In the floor of an 18 mm air cylinder, one part has to clamp a seal carrier and guide the piston's stem. Measure from the cylinder's floor.

The hole in the floor is tapped M15x0.75 to 4.1 mm deep. The carrier's flat rear face lies 3 mm deep; it is 14 mm across and has an open O-ring groove, 8.6 mm across, which your part must cover. Atomising air at 6 bar can push the carrier back at you with 51 N. The stem is brass, 5.95 mm (h8), enters from the cylinder side after your part is fitted, and slides 3.8 mm at each mark. At rest the piston's face stands 2.5 mm above the floor and must not touch you. The only access for tightening is down the cylinder. Greased, 5 to 80 °C; 1,500 a year.

As the stem's bearing, this wants a metal that slides well and reams cleanly, so it is brass, turned and reamed. The stem is brass too, and like metals can gall when dry, so the bore must be greased before the stem goes in. The bore is 6 mm H7, which gives the stem about 0.05 mm of play, and a 0.4 mm chamfer at the cylinder end leads it in. The same small bore lets the flat front face cover the O-ring's groove.

The screw is 4.5 mm long, threaded M15x0.75 all along, with chamfered ends. From the carrier it fills the 3 mm of hole, about 2.5 mm of it full thread, which is plenty for 51 N. The other 1.5 mm stands up into the cylinder and lengthens the bearing, still 1 mm short of the piston.

A slot 1.5 mm wide and 1.2 mm deep crosses the rear face for a driver from above. It lies wholly in the part that stands out, so it doesn't cut the engaged thread. Tumbling takes off the burrs that would scratch a seal.

CAD program (CadQuery, mm):

```python
"""Stem screw.

x = 0 is the front face, on the carrier, 3 mm below the cylinder's floor; +x points to the piston.
"""

import cadquery as cq

M15_FINE_D, M15_FINE_PITCH = 15, 0.75
BREAK = 0.2  # broken edge
STEM_D = 6
STEM_SCREW_L, STEM_SCREW_SLOT = 4.5, (1.5, 1.2)

neck = M15_FINE_D - 1.4 * M15_FINE_PITCH  # small end of the starting chamfer
lead = (M15_FINE_D - neck) / 2

screw = (
    cq.Workplane("YZ")
    .circle(M15_FINE_D / 2)
    .extrude(STEM_SCREW_L)
    .faces("<X or >X")
    .edges()
    .chamfer(lead)
    .faces(">X")
    .workplane(origin=(0, 0, 0))
    .cskHole(STEM_D, STEM_D + 4 * BREAK, 90)
)
slot = cq.Workplane(origin=(STEM_SCREW_L, 0, 0)).box(
    2 * STEM_SCREW_SLOT[1], STEM_SCREW_SLOT[0], 2 * M15_FINE_D
)

result = screw.cut(slot)
```
